In the oil of a 10 kV tap switch, this rotor carries three loose copper rings, one a phase, each of which must settle by itself against two neighbouring fixed contacts. The rings are 28 mm outside, 24 mm inside and 12 mm high, with centres 37.4 mm from the axis and 120° apart; at half its height each is pushed outward with 19 to 28 N, over 1.5 mm, by a plunger with a head 6.9 × 8 mm and a shank 3.9 × 15 mm, and by a spring 6.4 mm thick and 10.7 mm long. A 21.9 mm shaft turns it in 18° steps with 3 N m through a 4 mm cross pin, 28 mm long, 21 mm above the rings' lower faces and pointing at one ring; the contacts begin at 50 mm radius, a fixed disc with a 60 mm opening lies 13 mm above those faces, the oil reaches 100 °C, and 1,500 are needed a year.

The three rings belong to different phases, so their carrier must insulate. It is one moulding of glass-filled PBT: a plate 3 mm thick, a hub, and three hollow posts with 0.75° of draft.

A post of 20 mm stands inside each 24 mm ring. The 4 mm of play in all lets the ring find both contacts, while the post still carries it round. Each post has a 12 mm square pocket for the spring. A 7 mm hole in its outer wall guides the plunger's head and a 4 mm hole in its inner wall the shank; held at two places, the plunger can't tilt. The spring also goes in through the larger hole.

The plate is 97 mm across, which supports the rings and clears the contacts by 1.5 mm. The hub rises 28 mm, through the disc's opening, to reach the cross pin. On each side its 3 mm wall bears 3 / 0.025 = 120 N on 4 × 3 mm, 10 MPa.

Moulded solid, a 28 mm hub would cool far more slowly than the 3 mm plate and draw voids, so the bore is cored at 21 mm and bored out to 22 mm after moulding. Pin hole and guide holes are then drilled.

The model, in build123d:

```python
"""Drive plate. A post's outer wall guides the plunger's head, 3 mm from its tip, and its inner wall the shank, so that the plunger can't cock."""

from build123d import *

ROOT_R = 1
PIN_D = 4
SWITCH_BORE = 22
DRAFT = 0.75
DISC_Z = -55
SHAFT_D = 21.9
CROSS_PIN_Z = -47
SECTORS = (210, 90, 330)
BRIDGE_H = 12
POST_R = 36.7
POST_D = 20
POST_POCKET = 12
ROTOR_D = 97
ROTOR_T = 3
PLUNGER_HOLES_D = (4, 7)
ROTOR_TOP = DISC_Z - BRIDGE_H - 1
ROTOR_HUB_H = CROSS_PIN_Z - ROTOR_TOP + 7
UP = (Align.CENTER, Align.CENTER, Align.MIN)
DOWN = (Align.CENTER, Align.CENTER, Align.MAX)
ALONG_X, ALONG_Y = (0, 90, 0), (90, 0, 0)


def profile(plane, *corners):
    """A closed outline through corners (u, v), or (u, v, radius) where it is rounded."""
    with BuildSketch(plane) as outline:
        Polygon(*[corner[:2] for corner in corners], align=None)
        for u, v, radius in (corner for corner in corners if len(corner) == 3):
            fillet(outline.vertices().sort_by_distance((u, v, 0))[0], radius)
    return outline.sketch


def drive_plate_body():
    """Its face is z = 0. A hollow post stands inside each contact ring, with 2 mm of play all round, so that the ring finds its own seat on two contacts."""
    hub = SWITCH_BORE / 2 + 3
    with BuildPart() as piece:
        revolve(profile(Plane.XZ, (0, -ROTOR_T), (ROTOR_D / 2, -ROTOR_T), (ROTOR_D / 2 - 0.1, 0), (hub + 0.5, 0, 1), (hub, ROTOR_HUB_H), (0, ROTOR_HUB_H)), Axis.Z)
        with BuildSketch(), PolarLocations(POST_R, len(SECTORS), SECTORS[1]):
            Circle(POST_D / 2)
        extrude(amount=BRIDGE_H - 0.5, taper=DRAFT)
        with BuildSketch(), PolarLocations(POST_R, len(SECTORS), SECTORS[1]):
            RectangleRounded(POST_POCKET, POST_POCKET, 2 * ROOT_R)
        extrude(amount=BRIDGE_H, taper=-DRAFT, mode=Mode.SUBTRACT)
        floor = piece.edges().filter_by_position(Axis.Z, 0, 0)
        fillet(floor.filter_by(lambda edge: hub + 5 < (edge @ 0.5).length < ROTOR_D / 2 - 1), ROOT_R / 2)
    return piece.part


with BuildPart() as piece:
    add(drive_plate_body())
    Hole(SWITCH_BORE / 2)
    with Locations((0, 0, BRIDGE_H / 2)), PolarLocations(POST_R, len(SECTORS), SECTORS[1]):
        for d, way in zip(PLUNGER_HOLES_D, (DOWN, UP)):
            Cylinder(d / 2, POST_D / 2, rotation=ALONG_X, align=way, mode=Mode.SUBTRACT)
    with Locations((0, 0, CROSS_PIN_Z - ROTOR_TOP)):
        Cylinder(PIN_D / 2, 2 * SHAFT_D, rotation=ALONG_Y, mode=Mode.SUBTRACT)

result = piece.part
```
